To keep a 9 mm timing belt from walking off its aluminium pulley, a guide ring is needed at each end of the teeth, two per pulley and 6,000 a year. The teeth are 48.9 mm across and the belt's back runs about 1.2 mm above them; the ring lies against the end of the teeth on a seat 43.9 mm in diameter and 1.5 mm long, whose edge is rolled over it. A gear housing stands 5.5 mm from the nearer end of the teeth, and the ring meets only light rubbing from the belt's edge in a dusty workshop.

A thin ring in thousands is a stamping. I blank it from DC01 sheet, 0.91 mm thick, flare it in a second die, then tumble and plate it against rust.

The bore is 44 mm, an easy fit on the 43.9 mm seat. The sheet leaves 0.6 mm of the seat's length standing out, and that is the metal to be rolled over.

The ring is flat as far as the teeth's own 48.9 mm, so it lies square against them. From there it flares away by 12°, and a belt that wanders meets a slope and not a sharp edge. The outside is 53 mm, which stands about 0.85 mm above the belt's back. The flare brings the whole ring to under 1.4 mm in depth, so 4 mm stays free to the housing.

The model, in build123d:

```python
"""Pulley flange."""

import math
from build123d import *

PULLEY_D = 48.9
CHEEK_D, CHEEK_BORE, CHEEK_T, CHEEK_FLARE = 53, 44, 0.91, 12  # outside, bore, sheet thickness, and flare in degrees


def half_section(*corners):
    """An outline to revolve about z. A corner is (diameter, height) or (diameter, height, chamfer)."""
    with BuildSketch(Plane.XZ) as section:
        Polygon(*[(d / 2, z) for d, z, *_ in corners], align=None)
        for d, z, *size in corners:
            if size:
                chamfer(section.vertices().sort_by_distance((d / 2, z, 0))[0], size[0])
    return section.sketch


def cheek_face(inner_d, outer_d, height):
    """Corners of a pulley flange's face (height 0) or back (CHEEK_T): flat beside the teeth, and flared beyond them."""
    flare = math.radians(CHEEK_FLARE)
    knee = PULLEY_D - 2 * height * math.tan(flare / 2)
    return [(inner_d, height), (knee, height), (outer_d, height + (outer_d - knee) / 2 * math.tan(flare))]


with BuildPart() as cheek:
    revolve(half_section(*cheek_face(CHEEK_BORE, CHEEK_D, 0), *reversed(cheek_face(CHEEK_BORE, CHEEK_D, CHEEK_T))), Axis.Z)

result = cheek.part
```
